The hand lever of a manual tube bender swings about a fixed upright pin at the end of the frame. The lever's two plates and the frame's two bars interleave along it.

Heights from the underside of the lower frame bar:
- Lower frame bar 0 to 25 mm, upper frame bar 78.6 to 103.6 mm, both with 18 mm holes.
- Lower lever plate 28 to 40 mm, upper lever plate 105 to 117 mm, both with bronze bushes of 18 mm bore. The upper bush has a 30 mm flange, whose top is at 120 mm.

Other requirements:
- The pin goes in from above, past a frame plate whose edge is 13 mm from its axis. It must not fall through or work upward.
- The upper lever plate loads it with 5.4 kN and the lower one with 2.5 kN, both sideways.
- The lever swings back and forth about ten times a minute in use. The bushes are greased, and the workshop is dry.
- 500 a year.

The upper lever plate pulls on the pin just above the frame, so that is where it bends most. From the middle of the plate to the bar's face is 7.4 mm, and 5.4 kN x 7.4 mm = 40 N m. On a 17.9 mm pin that is about 71 N/mm². Heat-treated 42CrMo4 bar carries this with a wide margin and wears well in bronze. It needs no later hardening or grinding.

The shank is 17.9 mm, for 0.1 mm of play in the 18 mm holes. The head is 22 mm across and 4 mm high: wide enough to rest on the bush flange, and small enough to pass the frame plate's edge by 2 mm.

The shank is 126 mm long. A round groove 121.3 mm below the head takes a wire snap ring under the lower bar, with 0.5 mm of end play. No side load reaches that weaker section. A centre hole in the head lets the tailstock support the slender pin while it is turned.

The model, in FreeCAD:

```python
"""Pivot pin, head up.

z = 0 is the underside of the head, 120 mm above the underside of the lower frame bar.
The Z_ constants are heights above the floor.
"""

from math import radians, tan
import FreeCAD as App
import Part
from FreeCAD import Vector

BAR = 25
PLATE = 12
RUN_FIT = 0.1
END_PLAY = 1.3  # from a face to the middle of its snap ring
EDGE = 0.5
THIN_RING = 3
Z_LOWER_BAR = 803
Z_LOWER_ROCKER = Z_LOWER_BAR + BAR + THIN_RING
PIN_D = 18
BLOCK = (82, 65, 65)
BUSH_FLANGE = (30, 3)
PIVOT_HEAD = (22, 4)
PIVOT_TIP = 6
CENTRE_HOLE = 5
Z_LEVER_TOP = Z_LOWER_ROCKER + 2 * PLATE + BLOCK[2]
PIVOT_GRIP = Z_LEVER_TOP + BUSH_FLANGE[1] - Z_LOWER_BAR


def ring_wire(d):
    """The wire of a DIN 7993 A snap ring."""
    return 1.6 if d < 20 else 2 if d <= 30 else 2.5


def ring_groove(d, z):
    return Part.makeTorus(round(d) / 2 + RUN_FIT, ring_wire(d) / 2 + RUN_FIT, Vector(0, 0, z))


length = PIVOT_GRIP + PIVOT_TIP
pin = Part.makeCylinder((PIN_D - RUN_FIT) / 2, length, Vector(0, 0, -length))
pin = pin.makeChamfer(EDGE, [min(pin.Edges, key=lambda e: e.CenterOfMass.z)])

head = Part.makeCylinder(PIVOT_HEAD[0] / 2, PIVOT_HEAD[1])
head = head.makeChamfer(EDGE, [e for e in head.Edges if isinstance(e.Curve, Part.Circle)])
pin = pin.fuse(head).removeSplitter()

centre_hole = Part.makeCone(
    0, CENTRE_HOLE * tan(radians(30)), CENTRE_HOLE, Vector(0, 0, PIVOT_HEAD[1] - CENTRE_HOLE)
)
pin = pin.cut(centre_hole)
pin = pin.cut(ring_groove(PIN_D, -PIVOT_GRIP - END_PLAY))

result = pin
Part.show(result)
```
